Outer skin of a delivery robot's lower bay door, 1,000 a year. It slides up 290 mm behind the upper door. Datum, with the door shut: centre plane x = 0, robot's front face y = 0 (rearward positive), sill top z = 0.

- Upper door: its screw heads reach back to y = 12.9.
- Steel hoop that carries this door: front face y = 24, half width 181, corner radius 51; screw holes at x = 0 and ±110, z = 85 and 245.
- Bay liner: front face y = 30; its screw heads, at x = ±90, z = 276 and 649, stand forward to y = 27.8.
- Side panels begin at y = 76.
- Roof plate: underside z = 628; beside x = ±168 it reaches forward to y = 67.
- Cover the front from the sill to the upper bay's floor at z = 374, and leave little gap for things dropped there.
- Guests touch the edges. A jammed door is pushed with 50 N.

Everything here is about depth. The skin lies at y = 15, 2.1 mm behind the upper door's screw heads. A 3 mm wall and bosses 6 mm high then end exactly on the hoop at 24. Four ribs, 5 mm high, stiffen the shell and stay 1 mm off the hoop.

It is moulded in ABS, drawn from front to back. The skin wraps round both corners and ends 1 mm short of where its sides would run parallel to the pull, which leaves about 1 degree of draft.

Flanges 8 mm deep run along the top and bottom edges. They turn a thin edge into a blunt one for fingers, and the upper one narrows the gap in front of the upper bay to 4 mm. Both pass the liner's screw heads by 1.8 mm. The lower one runs right to the door's ends at y = 74: if it stopped at y = 50, the last 24 mm of the bottom edge at each end would be a bare 3 mm wall, where guests touch it. The upper one does stop at y = 50; from there to y = 64, the top edge is a bare 3 mm wall. The upper door covers it only while shut: slid down to open, its corners end just 5 mm higher, and fingers reach over them. The upper flange must run on to y = 64 before the mould is cut; the model below does not do so yet.

The door reaches from z = 1.5 to 376. At that height its ends would hit the roof when it opens, so behind y = 64 the top steps down to 336. Raised by 290, that passes 2 mm under the plate.

The model, in build123d:

```python
"""Lower door, in the robot's coordinates: the brief's y = 0 is y = -250 here, and its z = 0 is z = 284."""

import math
from functools import cache
from build123d import *

WALL = 3
DRAFT = 0.6  # degrees
SLOPE = math.tan(math.radians(DRAFT))
HALF_W, HALF_D, CORNER_R = 205, 250, 75
CORNER_Y = HALF_D - CORNER_R
SEAM = 1
ROOT_R = WALL / 2
SMALL_BOSS = (6.5, 2.3)
RIB, RIB_H = 2, 5
DECK_Z = 276
SILL_TOP = 284
CREST_Z = 1000
UPPER_DOOR_Z, LOWER_DOOR_Z = 580, 285.5
LOWER_DOOR_TOP, LOWER_DOOR_STEP = 660, (-186, 620)  # its ends step down, to pass under the roof
DOOR_FLANGE, DOOR_RIBS = 8, (-130, -50, 50, 130)  # the flanges blunt both edges of a door
LOWER_INSET = 15
DOOR_EDGE_R = 2
FINGER_GAP = 26  # left between the open upper door and the sill; ISO 13854 asks for 25
DOOR_BOSS_X, DOOR_BOSS_DZ, DOOR_BOSS_H = 110, 80, 6
THIN = 1.5
POST_L = 636
POST_MID = DECK_Z + POST_L / 2
CARRIAGE_H = 13
HOOP_INSET = WALL + DOOR_BOSS_H
BUFFER_SPAN = 486
PULLEY_TEETH = 30
BELT_PITCH = 2
PITCH_R = PULLEY_TEETH * BELT_PITCH / (2 * math.pi)
BELT_BACK = 0.38
LUG_REACH = 14
MOTOR_X = 70
MOTOR_COLLAR = 9
GEARBOX = (33, 58, 40)
DOORS = {  # inset of the skin, y of rail and cross shaft, way it opens and how far, side of its motor
    "lower": dict(inset=LOWER_INSET, rail_y=-119, shaft_y=-160, way=1, travel=290, motor_side=-1),
    "upper": dict(inset=0, rail_y=-85, shaft_y=-44, way=-1, travel=UPPER_DOOR_Z - SILL_TOP - FINGER_GAP, motor_side=1),
}
for door in DOORS.values():
    door["leg_x"] = HALF_W - door["inset"] - HOOP_INSET - THIN
    door["seat_x"] = door["leg_x"] - CARRIAGE_H
    door["belt_x"] = door["leg_x"] - LUG_REACH
    door["lug_y"] = door["shaft_y"] + door["way"] * (PITCH_R + BELT_BACK)
    door["z"] = POST_MID - door["way"] * door["travel"] / 2
    door["hoop_h"] = BUFFER_SPAN - door["travel"]
    door["motor_x"] = door["motor_side"] * MOTOR_X - GEARBOX[0] - MOTOR_COLLAR / 2
LOWER = DOORS["lower"]
X, Y, Z = Vector(1, 0, 0), Vector(0, 1, 0), Vector(0, 0, 1)
UNDER = (Align.CENTER, Align.CENTER, Align.MAX)


def at(point, way=Z, across=None):
    """A place at point, with its z along way and its x along across."""
    return Plane(origin=point, x_dir=across or (Y if abs(way.X) > 0.9 else X), z_dir=way).location


def across_x(points, half=300):
    """A prism along x through points (y, z)."""
    with BuildPart() as prism:
        with BuildSketch(Plane.YZ):
            Polygon(*points, align=None)
        extrude(amount=half, both=True)
    return prism.part


@cache
def boss(size, height, sunk=0):
    """A drafted screw boss with its face on z = 0, standing on a wall at z = -height; and its hole."""
    outside, hole = size
    with BuildPart() as post:
        Cone(outside / 2 + (height + 1) * SLOPE, outside / 2, height + 1, align=UNDER)
    with BuildPart() as pin:
        with BuildSketch():
            Circle(hole / 2)
        extrude(amount=-height - sunk, taper=0.5 if height + sunk > 10 else 0)
    return post.part, pin.part


def add_bosses(places, size, height, sunk=0):
    post, pin = boss(size, height, sunk)
    add([place * post for place in places])
    add([place * pin for place in places], mode=Mode.SUBTRACT)


@cache
def column(inset, z0, z1):
    """The body's outline, set in by inset, between two heights."""
    with BuildPart() as body:
        with BuildSketch(Plane.XY.offset(z0)):
            RectangleRounded(2 * (HALF_W - inset), 2 * (HALF_D - inset), CORNER_R - inset)
        extrude(amount=z1 - z0)
    return body.part


@cache
def wrap(inset, thickness, z0, z1, end):
    """A wall across the front and round both corners, back to y = end."""
    with BuildPart() as wall:
        add(column(inset, z0, z1))
        add(column(inset + thickness, z0, z1), mode=Mode.SUBTRACT)
        split(bisect_by=Plane.XZ.offset(-end))
    return wall.part


def drafted_band(z0, z1):
    """What lies between two heights at the front, narrowing toward the rear by the draft."""
    rise = 100 * SLOPE
    reach = 100 if z1 - z0 > 2.5 * rise else 40 * (z1 - z0) / rise
    return across_x([(-HALF_D - 1, z0), (reach - HALF_D, z0 + reach * SLOPE), (reach - HALF_D, z1 - reach * SLOPE), (-HALF_D - 1, z1)])


def wrap_rib(inset, z, thickness=RIB, height=RIB_H, end=-CORNER_Y - 25):
    """A level rib behind a wrapped wall."""
    with BuildPart() as rib:
        add(wrap(inset + WALL - 1, height + 1, z - 2 * thickness, z + 2 * thickness, end))
        add(drafted_band(z - thickness / 2 - inset * SLOPE, z + thickness / 2 + inset * SLOPE), mode=Mode.INTERSECT)
    return rib.part


def wrap_flange(inset, edge, inward, end=-CORNER_Y - 25):
    """A drafted flange with a round root, along the lower (inward 1) or upper edge of a wrapped wall."""
    face, beyond = inset + WALL - HALF_D, edge + inward * 3 * WALL
    root, heights = edge + inward * WALL, sorted((edge, beyond))
    with BuildPart() as room:
        add(column(inset + WALL, *heights))
        split(bisect_by=Plane(origin=(0, face, root), z_dir=(0, SLOPE, inward)))
        fillet(room.faces().sort_by_distance((0, 0, edge))[0].edges(), ROOT_R)
    with BuildPart() as flange:
        add(wrap(inset + WALL - 1, DOOR_FLANGE + 1, *heights, end))
        split(bisect_by=Plane(origin=(0, face, edge), z_dir=(0, -SLOPE, inward)))
        add(room.part, mode=Mode.SUBTRACT)
    return flange.part


def door_bosses(door):
    y = door["inset"] + HOOP_INSET - HALF_D
    return [at((x, y, door["z"] + dz), Y) for dz in (DOOR_BOSS_DZ, -DOOR_BOSS_DZ) for x in (-DOOR_BOSS_X, 0, DOOR_BOSS_X)]


def door_leaf(door, bottom, top):
    inset, end = door["inset"], -CORNER_Y - SEAM
    with BuildPart() as leaf:
        add(wrap(inset, WALL, bottom, top, end))
        fillet([edge for edge in leaf.edges().group_by(Axis.Z)[0] if edge.distance_to(column(inset + 1, bottom, top)) > 0.5], DOOR_EDGE_R)
        add(wrap_flange(inset, bottom, 1, end))  # as long as the edge that it blunts
        for dz in DOOR_RIBS:
            add(wrap_rib(inset, door["z"] + dz))
        add_bosses(door_bosses(door), SMALL_BOSS, DOOR_BOSS_H, sunk=1)
    return leaf.part


def lower_door_step():
    y, z = LOWER_DOOR_STEP
    return across_x([(y, z), (0, z + y * SLOPE), (0, CREST_Z), (y, CREST_Z)])


with BuildPart() as leaf:
    add(door_leaf(LOWER, LOWER_DOOR_Z, LOWER_DOOR_TOP))
    add(wrap_flange(LOWER_INSET, LOWER_DOOR_TOP, -1))  # narrows the gap to the upper bay's floor
    add(lower_door_step(), mode=Mode.SUBTRACT)

result = leaf.part
```
